Leads 3 to 10 mm thick, which run past the ends of a row of servo drives, must be held down, out of reach of a turning platform skirt and a lift plate that moves up and down beside them. Take the platform's axis as x = y = 0 and the tray's top as z = 0: the drives stand between x 136 and 202 and y ±68 and are 76 mm high, the skirt has a radius of 212 and comes down to z 87, and the lift plate's edge is at x 126. M4 standoffs, 80 mm tall, stand at (169, ±55) and (210, ±40). The only load is the weight of the leads, in a dry machine, and 400 are needed a year.

Only 11 mm is free between the drives and the skirt, so the guard is one flat sheet, DC01 of 1.5 mm, laser-cut with a single fold. Its underside is 4 mm above the drives. The button heads on top end at z 83.7, which leaves 3.3 mm below the skirt.

The fold is a lip along x 131, reaching 8 mm down. It keeps leads from slipping out toward the lift plate, 5 mm away, and stiffens the long edge.

The outer corners are cut off along lines that pass 216 mm from the platform's axis. The roof thus covers what the skirt sweeps and leaves the tray's corners open to reach. Twenty-six 6 mm holes are cut for cable ties, but only the twelve at y ±100 to ±156, past the drives' ends, can hold a lead. The other fourteen lie above the drives, where 4 mm is too little for a lead and its tie; they serve no lead and can be left out. The sheet is zinc plated.

The part in FreeCAD (millimetres):

```python
"""Harness guard. A roof over the drives: the leads are tied up under it, out of the way of the skirt and the lift plate.

x and y are the brief's; z = 0 is the roof's underside, 80 mm above the tray's top."""

import FreeCAD as App
import Part
from FreeCAD import Vector

SKIN = 1.5
ROOF_X = (131, 146, 216)
ROOF_Y = (170, 66)
ROOF_LIP = 8
ROOF_POSTS = ((169, 55), (210, 40))
TIE_HOLE = 6
CLEAR = {3: 3.4, 4: 4.5, 5: 5.5, 6: 6.6, 8: 9, 10: 11}
SIDES = (1, -1)


def strip(inner, outer, lip, t, y):
    """Section of a bent sheet at y: a flat with its underside at z = 0 and a lip down at inner; inside radius t."""
    centre = Vector(inner + 2 * t, y, -t)
    middle = Vector(-1, 0, 1).normalize()
    a = Vector(outer, y, t)
    b = centre + Vector(0, 0, 2 * t)
    c = centre - Vector(2 * t, 0, 0)
    d = Vector(inner, y, -lip)
    e = Vector(inner + t, y, -lip)
    f = centre - Vector(t, 0, 0)
    g = centre + Vector(0, 0, t)
    h = Vector(outer, y, 0)
    edges = [
        Part.LineSegment(a, b).toShape(),
        Part.Arc(b, centre + middle * (2 * t), c).toShape(),
        Part.LineSegment(c, d).toShape(),
        Part.LineSegment(d, e).toShape(),
        Part.LineSegment(e, f).toShape(),
        Part.Arc(f, centre + middle * t, g).toShape(),
        Part.LineSegment(g, h).toShape(),
        Part.LineSegment(h, a).toShape(),
    ]
    return Part.Face(Part.Wire(edges))


def outline(points):
    """A polygon."""
    pts = [Vector(x, y, 0) for x, y in points]
    return Part.Face(Part.makePolygon(pts + pts[:1]))


def bore(d, spots):
    """Plain holes at spots: through the roof."""
    return [Part.makeCylinder(d / 2, SKIN + 2, Vector(x, y, -1)) for x, y in spots]


ROOF_SCREWS = [(x, s * y) for x, y in ROOF_POSTS for s in SIDES]
ROOF_TIES = [(x, s * y) for s in SIDES for x, rows in ((142, (14, 42, 100, 128, 156)), (158, (14, 42, 100, 128)), (180, (14, 42, 100)), (196, (14,))) for y in rows]

inner, shoulder, outer = ROOF_X
guard = strip(inner, outer, ROOF_LIP, SKIN, -ROOF_Y[0]).extrude(Vector(0, 2 * ROOF_Y[0], 0))
for s in SIDES:
    corner = outline([(shoulder, s * ROOF_Y[0]), (outer, s * ROOF_Y[1]), (outer, s * ROOF_Y[0])])
    guard = guard.cut(corner.extrude(Vector(0, 0, SKIN)))
guard = guard.cut(bore(CLEAR[4], ROOF_SCREWS) + bore(TIE_HOLE, ROOF_TIES))

result = guard
Part.show(result)
```
